Each leg of a tabletop robot swings fore and aft on one of these, which passes a servo's torque to the leg's bracket and its weight to a bearing; two per robot make 40 a year. Along the axis from the top of the servo's boss, the 25-tooth spline (6 mm over the teeth, 5.4 mm at the root) ends at 4 mm and is tapped M3, a thin ball bearing of 20 mm bore lies between 1 and 5 mm with an inner ring 22.3 mm across, and the bracket's 2 mm web starts at 6 mm, with an 8 mm centre hole and four 2.2 mm holes on a 14 mm circle. It must carry 1.08 N m of stall torque, and a tilt of about 1 N m when the robot stands on that leg or up to 2.45 N m when the leg's sideways joint stalls.

Spline, bearing seat and bracket face must share one axis, so the hub is turned with its journal and spline hole in one chucking, then broached. I choose 7075-T6 because the teeth are short: 2.7 mm of full engagement behind a 0.3 mm lead-in. At stall they carry 1,080 / 2.85 = 379 N on about 25 × 0.3 × 2.7 = 20 mm², or 19 MPa.

The journal is 20.01 mm, a light press that takes the play out of the bearing. A 22 mm flange, 1 mm thick, stops against the inner ring and stays inside its 22.3 mm. The foot ends 0.5 mm above the servo's boss, so it does not rub.

A 6.2 mm groove at the end of the spline takes the broach's chips. A 7.8 mm pilot centres the bracket, and the M3 screw's head sinks into it. Four M2 threads run right through and hold the web.

CAD program (CadQuery, mm):

```python
"""Hip hub. z runs along the axis towards the bracket; the top of the servo's boss lies at z = 19."""

import math

import cadquery as cq

THIN = 1.5
EDGE_BREAK = 0.3
HORN_FACE = 25
BOSS_TOP = 19
SPLINE_TOP = 23
SPLINE_D = 6
SPLINE_ROOT_D = 5.4
SPLINE_TEETH = 25
HORN_PILOT_D = 7.8
HORN_SCREW_SEAT, HORN_SCREW_HOLE, HORN_SCREW_SINK = 24.5, 3.2, 5.9
BOLT_R = 7
BOLTS = [(BOLT_R, 0), (0, BOLT_R), (-BOLT_R, 0), (0, -BOLT_R)]
HIP_BORE = 20
HUB_JOURNAL = HIP_BORE + 0.01
HUB_FOOT, HUB_SHOULDER, HUB_D = BOSS_TOP + 0.5, HORN_FACE - 1, 22
HUB_RELIEF_D, HUB_RELIEF_W = 6.2, 0.5  # takes the broach's chips


def level(z):
    return cq.Workplane("XY", origin=(0, 0, z))


def spline_corners():
    radii = [SPLINE_D / 2, SPLINE_ROOT_D / 2] * SPLINE_TEETH
    angles = [math.pi * k / SPLINE_TEETH for k in range(len(radii))]
    return [(r * math.cos(a), r * math.sin(a)) for r, a in zip(radii, angles)]


def spline(z):
    return level(z).polyline(spline_corners()).close()


result = (
    level(HUB_FOOT).circle(HUB_JOURNAL / 2).extrude(HUB_SHOULDER - HUB_FOOT)
    .union(level(HUB_SHOULDER).circle(HUB_D / 2).extrude(HORN_FACE - HUB_SHOULDER))
    .union(level(HORN_FACE).circle(HORN_PILOT_D / 2).extrude(THIN))
    .cut(level(HUB_FOOT).circle(SPLINE_ROOT_D / 2).extrude(SPLINE_TOP - HUB_FOOT))
    .faces("<Z or >Z").edges().chamfer(EDGE_BREAK)
    .cut(level(SPLINE_TOP - HUB_RELIEF_W).circle(HUB_RELIEF_D / 2).extrude(HUB_RELIEF_W))
    .cut(spline(BOSS_TOP).extrude(SPLINE_TOP - BOSS_TOP))
    .cut(level(SPLINE_TOP).circle(HORN_SCREW_HOLE / 2).extrude(4))
    .cut(level(HORN_SCREW_SEAT).circle(HORN_SCREW_SINK / 2).extrude(4))
    .cut(level(HUB_FOOT).pushPoints(BOLTS).circle(2 / 2).extrude(HORN_FACE - HUB_FOOT))
)
```
